The electronics in a vending machine's door need an enclosure. Sizes count from its middle, seen from inside the machine: x away from the lock, y up.
- Mounting: two level tubes at y = ±230, with screws of 4.8 mm at x = ±125.
- Circuit board on a 150 x 90 mm hole pattern, middle at (0, -90).
- Computer 216 x 120 x 34 mm, middle at (0, 110), screws at x = ±100.
- Lid posts, M4, on 200 x 416 mm; earth stud, M4, at (110, -150).
- Leads enter from the lock side at y = -190, -90, 10 and 190, and from the hinge side at -190, through grommets for 25 mm holes.
- Free room: 315 mm wide, 80 mm deep.
- 300 a year.

The mounting tubes set the height: the floor must reach past screws 460 mm apart, so the box is 490 mm high. It is 290 mm wide, enough for the 216 mm computer with room for leads at both sides. The 50 mm walls clear the 34 mm computer and give a 25 mm grommet hole flat metal above and below.

One blank of 1.21 mm galvanised sheet is laser-cut with every hole and then folded on four sides. No hole needs a second operation, and the zinc protects the sheet without paint, which also keeps the earth stud's contact clean. The board sits on clinched standoffs in 4.2 mm holes. The computer's screws cut their own thread in 2.7 mm holes.

CAD program (FreeCAD, mm):

```python
"""Control box."""

import math

import FreeCAD as App
import Part
from FreeCAD import Vector

T12 = 1.21
BEND_R = {T12: 1.5}
CORNER_GAP = 0.1
CLEAR = {3: 3.4, 4: 4.5, 5: 5.5, 6: 6.6, 8: 9}  # clearance holes by thread
X, Y, Z = Vector(1, 0, 0), Vector(0, 1, 0), Vector(0, 0, 1)
SERVICE_RAIL_Z = [405, 865]
BOARD_HOLES = (150, 90)
CONTROL_BOX = (290, 490, 50)
CONTROL_SCREWS = (250, SERVICE_RAIL_Z[1] - SERVICE_RAIL_Z[0])
CONTROL_POSTS = (200, 416)
CONTROL_BOARD_AT, COMPUTER_AT, COMPUTER_SCREWS = (0, -90), (0, 110), [(-100, 0), (100, 0)]
CONTROL_EARTH = (110, -150)
CONTROL_WAYS, GROMMET = [-190, -90, 10, 190], 25  # in the wall toward the lock; one more, low down, toward the hinge


def grid(dx, dy, x=0, y=0):
    """The four corners of a hole pattern."""
    return [(x + i * dx / 2, y + j * dy / 2) for j in (-1, 1) for i in (-1, 1)]


def block(xs, ys, zs):
    size = [abs(b - a) for a, b in (xs, ys, zs)]
    return Part.makeBox(*size, Vector(min(xs), min(ys), min(zs)))


def holes(d, points, depth, way=Z):
    """Holes from each point along way; a point without z lies on z = 0."""
    return [Part.makeCylinder(d / 2, depth, Vector(*p), way) for p in points]


def setback(t):
    """How far a fold reaches into the sheet, from the outer corner."""
    return BEND_R[t] + t


def fold(t, start, end, inward, up, height):
    """A square fold along the outer corner start to end: the sheet lies toward inward, the flange rises along up."""
    start, end = Vector(*start), Vector(*end)
    outer = setback(t)
    outer_mid = outer - outer * math.sqrt(0.5)
    inner_mid = outer - BEND_R[t] * math.sqrt(0.5)

    def point(u, v):
        return start + inward * u + up * v

    section = Part.Wire([
        Part.Arc(point(outer, 0), point(outer_mid, outer_mid), point(0, outer)).toShape(),
        Part.makeLine(point(0, outer), point(0, height)),
        Part.makeLine(point(0, height), point(t, height)),
        Part.makeLine(point(t, height), point(t, outer)),
        Part.Arc(point(t, outer), point(inner_mid, inner_mid), point(outer, t)).toShape(),
        Part.makeLine(point(outer, t), point(outer, 0)),
    ])
    return Part.Face(section).extrude(end - start)


def pan(t, w, h, depth):
    """A floor w x h on z = 0 with four walls that close at the corners."""
    x, y, low = w / 2 - setback(t), h / 2 - setback(t), setback(t) + t
    floor = block((-x, x), (-y, y), (0, t))
    walls = []
    for s in (-1, 1):
        walls += [
            fold(t, (s * w / 2, -y, 0), (s * w / 2, y, 0), X * -s, Z, depth),
            fold(t, (-x, s * h / 2, 0), (x, s * h / 2, 0), Y * -s, Z, depth),
            block((s * w / 2, s * (w / 2 - t)), (t + CORNER_GAP - h / 2, h / 2 - t - CORNER_GAP), (low, depth)),
            block((t + CORNER_GAP - w / 2, w / 2 - t - CORNER_GAP), (s * h / 2, s * (h / 2 - t)), (low, depth)),
        ]
    return floor.multiFuse(walls).removeSplitter()


def shifted(points, origin):
    return [(x + origin[0], y + origin[1]) for x, y in points]


wide, _, deep = CONTROL_BOX
box = pan(T12, *CONTROL_BOX)
cuts = holes(CLEAR[5], grid(*CONTROL_SCREWS), T12)
cuts += holes(CLEAR[4], grid(*CONTROL_POSTS) + [CONTROL_EARTH], T12)
cuts += holes(4.2, grid(*BOARD_HOLES, *CONTROL_BOARD_AT), T12)  # clinch standoffs M3
cuts += holes(2.7, shifted(COMPUTER_SCREWS, COMPUTER_AT), T12)
cuts += holes(GROMMET, [(-wide / 2, y, deep / 2) for y in CONTROL_WAYS], T12, X)
cuts += holes(GROMMET, [(wide / 2, CONTROL_WAYS[0], deep / 2)], T12, -X)

result = box.cut(cuts)
Part.show(result)
```
